- One of two arms that carry a round ball feeder behind a throwing head. 40 a year.
- Datum: the head plate's rear face, on the ball's path; x to the right, y to the rear, z up.
- Plate: 6.6 mm holes at x = −96, z = −25 and 35.
- Feeder floor: flat, underside at z = 67, with 5.5 mm holes at x = −96, y = 100 and 280.
- The loaded feeder weighs about 10 kg, with its centre near y = 190; this arm takes half.
- A cover crosses at y = 110. Its opening reaches x = −130 and down to z = −48.
- A 50 mm round unit lies along the path.
- The head tilts and shakes as balls are thrown.

The arm joins an upright plate to a level floor, so it needs two flanges at right angles and a web between them. All three come from one blank of 3 mm 5052 aluminium, laser cut and folded twice. It stays uncoated.

The web stands at x = −115, inside the cover's opening by 15 mm. Both flanges turn inward, 34 mm wide, and reach the bolts at x = −96. They stay well clear of the round unit. Where the two bends would meet, the sheet is cut back 9 mm so that they can fold without tearing.

Half of 10 kg at 190 mm gives 9.3 N m at the plate. The upper M6 bolt is 75 mm above the foot's lower edge and so pulls with about 125 N, which hardly bends the foot. The deep web is there for stiffness under shaking.

Bending falls toward the free end, so the web's lower edge slopes up from y = 40, leaving 35 mm of height at the end.

CAD program (OpenSCAD, mm):

```openscad
// Left feeder arm. The origin is on the ball's path, 280 in front of the head plate's rear face, so y here is the brief's y + 280.

$fn = 96;
eps = 0.01;

// clearance holes
CLEAR_5 = 5.5;
CLEAR_6 = 6.6;
NIP = 145;
CHAMBER = 262;
PLATE_T = 4;
CHAMBER_REAR = NIP + CHAMBER / 2;
PLATE_REAR = CHAMBER_REAR + PLATE_T;
FEED_Y = 470;
FEED_Z = 67;
FEED_T = 3;
FEED_ARM_X = 115;
FEED_ARM_LIP = 34;
FEED_BOLT_X = 96;
FEED_BOLT_Y = 90;
FEED_ARM_BOLTS_Z = [-25, 35];

x = -FEED_ARM_X;
end = FEED_Y + FEED_BOLT_Y + 20;
relief = 3 * FEED_T;
bottom = -40;

// A rectangle from the origin, with the corner at the origin rounded.
module rounded_corner(w, h, r) {
    steps = $fn / 4;
    polygon(concat(
        [for (i = [0:steps]) let (a = 180 + 90 * i / steps) [r + r * cos(a), r + r * sin(a)]],
        [[w, 0], [w, h], [0, h]]
    ));
}

// The section of a folded sheet: the outer faces run along +x and +y from the origin, r is the inside radius.
module folded(w, h, t, r) {
    difference() {
        rounded_corner(w, h, r + t);
        translate([t, t]) rounded_corner(w, h, r);
    }
}

// The side below the slope that rises from the front to the rear end.
module slope_cut() {
    front = PLATE_REAR + 40;
    top = FEED_Z - 35;
    slope = (top - bottom) / (end - front);
    rotate([90, 0, 90])
        linear_extrude(400, center = true)
            polygon([
                [front - eps / slope, bottom - eps],
                [end + eps, bottom - eps],
                [end + eps, top + eps * slope]
            ]);
}

difference() {
    union() {
        // side and front lip
        translate([x, PLATE_REAR, bottom])
            linear_extrude(FEED_Z - bottom - relief)
                folded(FEED_ARM_LIP, end - PLATE_REAR, FEED_T, FEED_T);
        // side and top lip
        translate([x, end, FEED_Z])
            rotate([90, 0, 0])
                linear_extrude(end - PLATE_REAR - relief)
                    mirror([0, 1, 0])
                        folded(FEED_ARM_LIP, FEED_Z, FEED_T, FEED_T);
    }

    slope_cut();

    // head plate bolts
    for (z = FEED_ARM_BOLTS_Z)
        translate([-FEED_BOLT_X, PLATE_REAR, z])
            rotate([90, 0, 0])
                cylinder(d = CLEAR_6, h = 10, center = true);

    // feeder floor bolts
    for (v = [-FEED_BOLT_Y, FEED_BOLT_Y])
        translate([-FEED_BOLT_X, FEED_Y + v, FEED_Z])
            cylinder(d = CLEAR_5, h = 10, center = true);
}
```
